Behind a robot joint's strain wave gear, one part has to centre the fast motor shaft on the gear. The datum is the gear's rear face; heights count toward the motor.

- Gear: Ø142 outside, with a Ø116 opening as its centring face. Twelve M5 screws on Ø132, the first at 15°, pass on to the motor carrier.
- Motor carrier: its face is at 3 mm, with a Ø100.05 centring bore.
- Housing: its Ø142 bore surrounds gear, plate and carrier. Its Ø3 dowel, at 90° on the screws' circle, comes through the carrier and ends 1 mm deep in the plate.
- Shaft bearing 6808, 40 × 52 × 7, front face at 4.3 mm. The gear pushes it either way with up to 280 N.
- Shaft seal 40 × 47 × 4, starting at −1.2 mm, keeps grease from the motor.
- The windings start at 9.5 mm, outside Ø76; the rotor's Ø66 hub starts at 14 mm.
- 800 pieces yearly.

The wave generator runs true only if bearing and gear share one axis. I therefore centre this plate in the gear's own opening, with a spigot of Ø115.99, and not by its rim, which has 0.3 mm of play. All other fits are round too, so the part is turned from 6061-T6 and then drilled.

The bearing sits in a Ø52.02 bore. A shoulder in front and a groove behind, 0.9 wide for a retaining ring, hold it against thrust both ways. A film of retaining compound only stops it from creeping round. In front lies the Ø47 seat of the seal.

The flange is 3 mm thick and clamped between gear and carrier. A second pilot, Ø100.01 and 2 mm high, centres the carrier. The bearing's hub is Ø58 and ends at 13.3 mm, inside the windings and 0.7 short of the turning rotor.

The part in OpenSCAD (millimetres):

```openscad
// Large bearing plate. The gear's rear face lies at z = -27.5, and z runs toward the motor.

$fn = 96;
eps = 0.01;

SLIP = 0.04;  // off the shaft of a pilot
FINE_SLIP = 0.01;  // off the pilots that centre wave generator and encoder, which are turned fine, g5
RIM_PLAY = 0.3;  // off a rim that another pilot centres
BOND = 0.05;  // round a seat that takes retaining compound
THIN_BOND = 0.02;  // round the front bearing, which centres the wave generator
RUNNING_GAP = 0.5;  // between a housing and its output flange
LEAD = 0.5;  // lead-in chamfer
EDGE = 0.3;  // broken edge
CLEAR = 5.5;

SEAL_WIDTH = 4;
SEAL_LIP = 1.5;  // the land between seal and front bearing
RETAINER_GROOVE = 0.9;
RETAINER_DEEP = 0.5;
RETAINER_LAND = 1.1;  // of the bore, beyond its groove
PLATE_FLANGE = 3;
PLATE_SPIGOT = 1.2;  // the spigot centres the bearing plate in the flexspline itself
PILOT = 2;  // height of the pilot that centres the motor carrier
DOWEL = 3;
DOWEL_ANGLE = 90;

front_bearing = [40, 52, 7];  // bore, outside, width
seal = 47;

nose = -77;
web = 8;
gear_d = 142;
gear_length = 42;
gear_circle = 132;
gear_screws = 12;
race = 116;
stator = 100;  // frameless motor

z_web = nose - RUNNING_GAP;
z_spline = z_web + web;
z_gear = z_spline + gear_length;
z_carrier = z_gear + PLATE_FLANGE;
z_lip = z_gear - PLATE_SPIGOT + SEAL_WIDTH;
z_front = z_lip + SEAL_LIP;
z_collar = z_front + front_bearing[2];
z_plate_hub = z_collar + RETAINER_GROOVE + RETAINER_LAND;

function toward(from, to, distance) = from + (to - from) / norm(to - from) * distance;
function place(corner) = [corner[0], corner[1]];

// Half section of a round piece, from corners [r, z] or [r, z, chamfer].
module section(corners) {
    n = len(corners);
    polygon([
        for (i = [0 : n - 1])
            let (corner = corners[i], here = place(corner))
            for (other = len(corner) > 2 ? [corners[(i + n - 1) % n], corners[(i + 1) % n]] : [corner])
                len(corner) > 2 ? toward(here, place(other), corner[2]) : here
    ]);
}

module bearing_plate_section() {
    r = (gear_d - RIM_PLAY) / 2;
    pilot = (stator + BOND - SLIP) / 2;
    spigot = (race - FINE_SLIP) / 2;
    face = z_gear - PLATE_SPIGOT;
    seat = (front_bearing[1] + THIN_BOND) / 2;
    lip = seal / 2 - 1;
    hub = front_bearing[1] / 2 + 3;

    // For the ring behind the front bearing: its two heights, and the radius of its floor.
    low = z_collar;
    high = z_collar + RETAINER_GROOVE;
    floor_r = front_bearing[1] / 2 + RETAINER_DEEP;

    section([
        [seal / 2, face, LEAD],
        [spigot, face, EDGE],
        [spigot, z_gear],
        [r, z_gear, EDGE],
        [r, z_carrier, EDGE],
        [pilot, z_carrier],
        [pilot, z_carrier + PILOT, LEAD],
        [hub, z_carrier + PILOT],
        [hub, z_plate_hub, EDGE],
        [seat, z_plate_hub, EDGE],
        [seat, high],
        [floor_r, high],
        [floor_r, low],
        [seat, low],
        [seat, z_front],
        [lip, z_front],
        [lip, z_lip],
        [seal / 2, z_lip]
    ]);
}

// Holes for the gear's screws and for the dowel.
module flange_holes(z, thick) {
    for (k = [0 : gear_screws - 1])
        rotate([0, 0, (180 + 360 * k) / gear_screws])
            translate([gear_circle / 2, 0, z - eps])
                cylinder(d = CLEAR, h = thick + 2 * eps);
    rotate([0, 0, DOWEL_ANGLE])
        translate([gear_circle / 2, 0, z - eps])
            cylinder(r = DOWEL / 2 + 0.1, h = thick + 2 * eps);
}

difference() {
    rotate_extrude($fn = 360) bearing_plate_section();
    flange_holes(z_gear, PLATE_FLANGE);
}
```
